Design the roof of a palm-sized robot cat toy, which covers its cell and electronics and takes a 200 N lean. Measured from the floor under the drive axle (x forward, y left, z up, mm), it meets the lower shell at z = 21.5 round the nose and side panels at z = 33.9 along the flanks and tail, on a body 74 long and 41 wide. The panels have a flange 1.2 high that laps behind the roof's edge, from 1.05 under the skin, and the lower shell's rim leaves room for a like lip on the roof. Four 2 mm screws rise to z = 36.5 at x = 25.6 and -12.7, y = ±5.8; they clamp a board whose top is at z = 19.9 in front and the drive's lugs, topped at z = 18.9, behind, where each screw point takes up to 100 N. The lugs' screw slots are 2.3 wide and open toward the flanks. A bonded sensor window with a 1.05 thick rim fills the front from x = 26.5 and z = 22.8, 28 wide at its foot. A 20 wide cell lies on the centreline with its top at z = 38, and a 3 mm light pipe stands at x = 25.3, y = 13.3, its root starting at z = 22. We need 200,000 a year.

A 200 N lean must go into the drive and never into the cell. Four posts therefore run from the roof straight down to the clamped lugs and board. A rear post has 7.7 mm² at its foot, of which 5.7 mm² bears on the slotted lug, so 100 N gives about 17.5 MPa there, which ABS carries easily. The roof's underside stays about 4 mm above the middle of the cell.

The shell is injection moulded with a 2 mm wall. Each post is cored right up to the roof, so that the skin does not sink over it. The hole is wide up to z = 30.5 and narrow above, which gives the screw 6 mm of thread close to the roof.

A ledge 1.2 mm wide and 1.08 mm deep takes the window's rim and leaves 0.03 mm for adhesive. Ribs stand 0.7 mm clear of the cell on each side. The light pipe's well grips its root over 1.7 mm, past a 0.3 mm lead-in, and ends under a skin of just under 0.8 mm, thin enough for white ABS to glow.

The model, in CadQuery:

```python
"""Upper shell."""

import math
import cadquery as cq

NOSE, TAIL = 53.5, -20.5
BELLY, WAIST, ROOF = 2.5, 21.5, 44  # the shells part at the waist
HALF_WIDTH = 20.5
NOSE_ROOT, TAIL_ROOT = 30, -1  # roof and belly are straight between these
NOSE_FULLNESS, TAIL_FULLNESS, ROOF_FULLNESS, BELLY_FULLNESS = 2.4, 3, 2.8, 4.2  # across the car
BROW_FULLNESS, RUMP_FULLNESS = 2.3, 2.5  # along the car
STATIONS = (0, 0.24, 0.47, 0.68, 0.84, 0.935, 0.98, 0.996)  # of the half width
WALL = 1.5
LAPPED_WALL = 2
LAP, LAP_OUTER, LAP_INNER, BOND_LINE = 1.2, 0.95, 1.05, 0.03  # half-lap seams: length, and depth of their two faces
SEAM, PRESS, LEAD_IN = 0.1, 0.04, 0.3  # PRESS: how much a moulded seat is under size
DRAFT, FINE_DRAFT, LEAST_DRAFT = 1, 0.6, 0.55
BAND_R, BAND_TAIL_Z = 12.4, 20.5  # the side panels form a band that narrows to a strip round the tail
CAP_REAR, CAP_FOOT, CAP_HALF_WIDTH, CAP_FOOT_R, CAP_REAR_R = 26.5, 22.8, 14, 6, 4
LIGHT_AT, LIGHT_FOOT, LIGHT_SKIN, LIGHT_WALL = (25.3, 13.3), 22, 0.7, 1  # a well holds the light pipe under a thin spot in the roof
PIPE_D = 3
PIPE_GRIP = 2
POST_D = 4
POST_HOLE = (2.5, 30.5, 1.7, ROOF)
FRONT_SCREW_X, REAR_SCREW_X, SHELL_SCREW_Y = 25.6, -12.7, 5.8
FRONT_SCREWS = [(FRONT_SCREW_X, s * SHELL_SCREW_Y) for s in (-1, 1)]
REAR_SCREWS = [(REAR_SCREW_X, s * SHELL_SCREW_Y) for s in (-1, 1)]
RIB, ROOF_RIBS, ROOF_RIB_REACH, ROOF_RIB_FOOT = 1.1, (2, 15), 15.9, 32.5
BOARD_T = 1
BOARD_Z = 18.9
BOARD_TOP = BOARD_Z + BOARD_T
CELL_W = 20
FAR = 80  # beyond every piece


def polar(origin, distance, angle):
    return (origin[0] + distance * math.cos(math.radians(angle)), origin[1] + distance * math.sin(math.radians(angle)))


def bulge(share, fullness):
    """How much of its full size a superellipse keeps at that share of its other half axis."""
    return (1 - abs(share) ** fullness) ** (1 / fullness)


def hull_section(share, inset):
    """The side outline of the hull at that share of its half width."""
    nose = (NOSE - NOSE_ROOT - inset) * bulge(share, NOSE_FULLNESS)
    tail = (TAIL - TAIL_ROOT + inset) * bulge(share, TAIL_FULLNESS)
    roof = (ROOF - WAIST - inset) * bulge(share, ROOF_FULLNESS)
    belly = (BELLY - WAIST + inset) * bulge(share, BELLY_FULLNESS)

    def end(root, reach, fullness):
        for angle in range(-90, 91, 18):
            c, s = math.cos(math.radians(angle)), math.sin(math.radians(angle))
            r = (abs(c) ** fullness + abs(s) ** fullness) ** (-1 / fullness)
            yield root + reach * r * c, WAIST + (roof if s > 0 else belly) * r * abs(s)

    front, rear = list(end(NOSE_ROOT, nose, BROW_FULLNESS)), list(end(TAIL_ROOT, tail, RUMP_FULLNESS))[::-1]
    straight = [TAIL_ROOT + (NOSE_ROOT - TAIL_ROOT) * k / 6 for k in range(1, 6)]
    keel, crown = [(x, WAIST + belly) for x in straight], [(x, WAIST + roof) for x in straight[::-1]]
    points = [cq.Vector(x, share * (HALF_WIDTH - inset), z) for x, z in (*keel[2:], *front, *crown, *rear, *keel[:2])]
    return cq.Wire.assembleEdges([cq.Edge.makeSpline(points, periodic=True, parameters=list(range(len(points) + 1)))])


def hull(inset=0):
    """The skin as one solid, lofted from flank to flank; with inset, the same shape that much smaller all round."""
    sections = [hull_section(share, inset) for share in (*(-s for s in STATIONS[:0:-1]), *STATIONS)]
    return cq.Workplane(obj=cq.Solid.makeLoft(sections))


def block(x0, x1, y0, y1, z0, z1):
    return cq.Workplane(origin=(x0, y0, z0)).box(x1 - x0, y1 - y0, z1 - z0, centered=False)


def post(at, d, z0, z1, draft=FINE_DRAFT):
    """A round post along z, d across at z0, that widens by its draft toward z1."""
    grow = (z1 - z0) * math.tan(math.radians(draft))
    return cq.Workplane(obj=cq.Solid.makeCone(d / 2, d / 2 + grow, z1 - z0, cq.Vector(*at, z0)))


def drafted(x0, x1, y0, y1, z0, z1, draft=FINE_DRAFT):
    """A block of that size at z0, which widens by its draft toward z1."""
    grow = (z1 - z0) * math.tan(math.radians(draft))
    return (
        cq.Workplane(origin=((x0 + x1) / 2, (y0 + y1) / 2, z0))
        .rect(x1 - x0, y1 - y0)
        .workplane(offset=z1 - z0)
        .rect(x1 - x0 + 2 * grow, y1 - y0 + 2 * grow)
        .loft(ruled=True)
    )


def band(grow=0):
    """The outline of the band that the side panels form, drawn across the car with draft toward both flanks."""
    def outline(y, more):
        r, rear, ledge = BAND_R + more, TAIL - 5, BAND_TAIL_Z - more
        step = (TAIL_ROOT - math.sqrt(r ** 2 - (WAIST - ledge) ** 2), ledge)
        return (
            cq.Workplane("XZ", origin=(0, y, 0))
            .moveTo(rear, WAIST + r)
            .lineTo(NOSE_ROOT, WAIST + r)
            .threePointArc((NOSE_ROOT + r, WAIST), (NOSE_ROOT, WAIST - r))
            .lineTo(TAIL_ROOT, WAIST - r)
            .threePointArc(polar((TAIL_ROOT, WAIST), r, 225), step)
            .lineTo(rear, ledge)
            .close()
            .val()
        )

    slope = math.tan(math.radians(FINE_DRAFT))
    outlines = [outline(y, grow + (HALF_WIDTH - abs(y)) * slope) for y in (-FAR / 2, 0, FAR / 2)]
    return cq.Workplane(obj=cq.Solid.makeLoft(outlines, True))


def cap_outline(inset=0):
    """The room that the sensor window's edge bounds, open upward and forward."""
    half, foot = CAP_HALF_WIDTH - inset, CAP_FOOT + inset
    top = half + (ROOF + 10 - foot) * math.tan(math.radians(DRAFT))
    front = (
        cq.Sketch()
        .polygon([(-half, foot), (half, foot), (top, ROOF + 10), (-top, ROOF + 10), (-half, foot)])
        .vertices("<Y")
        .fillet(CAP_FOOT_R - inset)
    )
    return (
        cq.Workplane("YZ", origin=(CAP_REAR + inset, 0, 0))
        .placeSketch(front)
        .extrude(NOSE - CAP_REAR + 5)
        .faces("<X")
        .edges("not >Z")
        .fillet(CAP_REAR_R - inset)
    )


def cored(at, mouth, step_z, pilot, toward):
    """A screw's hole that cores its post right up to the roof, so that the skin does not sink."""
    core = post(at, pilot, step_z, toward, -FINE_DRAFT).intersect(hull(LAPPED_WALL - SEAM))
    return post(at, mouth, BOARD_Z, step_z, -FINE_DRAFT).union(core)


def make_upper_shell():
    pocket = CELL_W / 2 + 0.7
    inside = post(LIGHT_AT, PIPE_D + 2 * LIGHT_WALL, LIGHT_FOOT, ROOF)
    for at in FRONT_SCREWS:
        inside = inside.union(post(at, POST_D, BOARD_TOP, ROOF, LEAST_DRAFT))
    for at in REAR_SCREWS:
        inside = inside.union(post(at, POST_D, BOARD_Z, ROOF, LEAST_DRAFT))
    # ribs: the cell's pocket on one side, a backing for the panels on the other
    for x in ROOF_RIBS:
        for s in (-1, 1):
            y0, y1 = sorted((s * pocket, s * ROOF_RIB_REACH))
            inside = inside.union(drafted(x - RIB / 2, x + RIB / 2, y0, y1, ROOF_RIB_FOOT, ROOF))
    inside = inside.intersect(hull(WALL))

    lip = hull(LAP_INNER).intersect(block(NOSE_ROOT + BAND_R - 2, FAR, -FAR, FAR, WAIST - LAP, WAIST + 1))
    shell = (
        hull()
        .intersect(block(-FAR, FAR, -FAR, FAR, WAIST, FAR))
        .union(lip)  # lip under the nose seam
        .cut(hull(LAPPED_WALL))
        .cut(band(SEAM))
        .cut(hull(LAP_OUTER).intersect(band(LAP + SEAM)))  # groove for the panels' flanges
        .cut(cap_outline().cut(hull(LAP_INNER + BOND_LINE)))  # the sensor window's ledge
        .cut(cap_outline(LAP))
        .union(inside)
        .cut(post(LIGHT_AT, PIPE_D - PRESS, LIGHT_FOOT + PIPE_GRIP, ROOF, -LEAST_DRAFT).intersect(hull(LIGHT_SKIN)))
        .cut(cq.Workplane(origin=(*LIGHT_AT, LIGHT_FOOT)).circle((PIPE_D - PRESS) / 2).extrude(PIPE_GRIP))
        .cut(post(LIGHT_AT, PIPE_D + 2 * LEAD_IN, LIGHT_FOOT, LIGHT_FOOT + 2 * LEAD_IN, -45))
    )
    for at in FRONT_SCREWS + REAR_SCREWS:
        shell = shell.cut(cored(at, *POST_HOLE))
    return shell


result = make_upper_shell()
```
